Pinion that drives the output gear of a servo. Distances run down from its upper end face.

- Turns on a fixed, hardened pin of 2.0 mm h6.
- A steel wheel, 2.5 mm thick, must be fixed to it from 0.1 to 2.6 mm and drives it with 1.1 N m at stall, both ways.
- Output gear: 33 teeth, module 0.5, 20 degrees, shift −0.4, 10.75 mm away, from 2.95 to 7.45 mm. Ratio 3.3:1, tooth force 380 N at stall.
- A brass thrust face lies 0.15 mm above the upper end.
- The lower end rests on another gear's end face at 7.45 mm, and is lowered into the output gear's teeth at assembly.
- About 330 rpm, greased.
- 20,000 needed each year.

Ten teeth follow from the ratio. The centres equal the standard distance, so the pinion takes a shift of +0.4. That also removes nearly all the undercut that ten teeth would have.

At 380 N on 4.5 mm of width, each millimetre carries 85 N, so the steel is 16MnCr5, case-hardened. Between the tooth roots and the 2.02 mm bore there remains 1.06 mm.

The blank is turned and then hobbed from end to end, with no run-out groove. Over the upper 2.6 mm the teeth are turned down from 6.3 to 5.4 mm. These stubs key the wheel, and the full teeth below form its shoulder. The stub end stands 0.1 mm proud of the wheel, so only this small face rubs on the brass.

At the free end the tips are chamfered, 0.2 mm over 0.35 mm, to find the output gear's gaps.

CAD program (build123d, mm):

```python
"""Third pinion, drawn upside down: z = 0 at its upper end face, and z runs toward its lower end."""

import math
from collections import namedtuple
from build123d import *

Stage = namedtuple("Stage", "module pinion wheel centres face backlash topped")
MESH_1 = Stage(0.3, 10, 49, 8.85, 1.0, 0.015, 0)
MESH_2 = Stage(0.3, 12, 49, 9.2, 1.5, 0.015, 0.05)
MESH_3 = Stage(0.4, 10, 36, MESH_2.centres, 2.5, 0.01, 0.1)
MESH_4 = Stage(0.5, 10, 33, 10.75, 4.5, 0.015, 0.1)  # its wheel runs as moulded and sintered
PRESSURE_ANGLE, SHIFT = 20, 0.4  # pinions are shifted out; each wheel takes the shift that its centres ask
GEAR_GAP = 0.35
THRUST_H = 0.1  # each pinion stands this far proud of its wheel
WHEEL_1_Z = 23.1
WHEEL_2_Z = OUTPUT_Z = WHEEL_1_Z + MESH_1.face + GEAR_GAP
WHEEL_4_Z = WHEEL_2_Z + MESH_2.face + GEAR_GAP  # the output gear's teeth begin above its skirt
WHEEL_3_Z = WHEEL_4_Z + MESH_4.face + GEAR_GAP
GEAR_TOP = WHEEL_3_Z + MESH_3.face
SEAT_LEAD = 0.15
TOOTH_LEAD, TOOTH_LEAD_L, BORE_LEAD = 0.2, 0.35, 0.1  # chamfers on a pinion's free end, and in its bore
CENTRE_PIN_D = 2.0
PIN_PLAY = 0.02


def polar(r, a):
    return r * math.cos(a), r * math.sin(a)


def pinion_of(mesh):
    return dict(module=mesh.module, teeth=mesh.pinion, shift=SHIFT, backlash=mesh.backlash, pressure_angle=PRESSURE_ANGLE, topped=mesh.topped)


def tip_d(gear):
    return gear["module"] * (gear["teeth"] + 2 + 2 * gear["shift"]) - gear["topped"]


def root_d(gear):
    return gear["module"] * (gear["teeth"] - 2.5 + 2 * gear["shift"])


def seat_d(gear):
    """A pinion's teeth are turned down to this diameter where its wheel sits."""
    return round(gear["module"] * (gear["teeth"] + 0.8), 1)


def flank(gear, low, top, steps):
    """Radius and half angle of an involute tooth, from the radius low up to the radius top."""
    m, z, angle = gear["module"], gear["teeth"], math.radians(gear["pressure_angle"])
    base = m * z / 2 * math.cos(angle)
    at_base = (math.pi / 2 + 2 * gear["shift"] * math.tan(angle) - gear["backlash"] / m) / z + math.tan(angle) - angle
    first, last = (math.sqrt(max((r / base) ** 2 - 1, 0)) for r in (low, top))
    rolls = [math.sqrt(first ** 2 + (last ** 2 - first ** 2) * k / steps) for k in range(steps + 1)]
    return [(low, at_base)] * (low < base) + [(base * math.hypot(1, t), at_base - t + math.atan(t)) for t in rolls]


def teeth(gear):
    """The outline of a spur gear with round roots; a tooth lies on +x."""
    root, pitch, steps = root_d(gear) / 2, 2 * math.pi / gear["teeth"], 4
    side = flank(gear, root + gear["module"] / 4, tip_d(gear) / 2, steps)
    (low, foot), (tip, land) = side[0], side[-1]
    with BuildLine() as tooth:
        for way in (-1, 1):
            points = [polar(r, way * half) for r, half in side]
            if len(points) > steps + 1:
                Line(*points[:2])
            Spline(*points[-steps - 1:])
        ThreePointArc(polar(tip, -land), (tip, 0), polar(tip, land))
        ThreePointArc(polar(low, foot), polar(root, pitch / 2), polar(low, pitch - foot))
    with BuildSketch() as outline:
        make_face([edge.rotate(Axis.Z, math.degrees(k * pitch)) for k in range(gear["teeth"]) for edge in tooth.edges()])
    return outline.sketch


PINION_3 = (MESH_4, GEAR_TOP + THRUST_H - WHEEL_4_Z, MESH_3.face + THRUST_H, CENTRE_PIN_D + PIN_PLAY)


def stepped_pinion(mesh, length, seat, bore):
    """Toothed from end to end; the teeth of the seat are turned down to stubs, which key the wheel."""
    gear = pinion_of(mesh)
    stub, tip, over = seat_d(gear) / 2, tip_d(gear) / 2, 0.5
    with BuildPart() as pinion:
        with BuildSketch(Plane.XZ):
            Polygon((bore / 2, BORE_LEAD), (bore / 2 + BORE_LEAD, 0), (stub - SEAT_LEAD, 0), (stub, SEAT_LEAD), (stub, seat), (tip + over * TOOTH_LEAD, seat),
                    (tip + over * TOOTH_LEAD, length - (1 + over) * TOOTH_LEAD_L), (tip - TOOTH_LEAD, length), (bore / 2, length), align=None)
        revolve(axis=Axis.Z)
        extrude(teeth(gear), length, dir=(0, 0, 1), mode=Mode.INTERSECT)
    return pinion.part


result = stepped_pinion(*PINION_3)
```
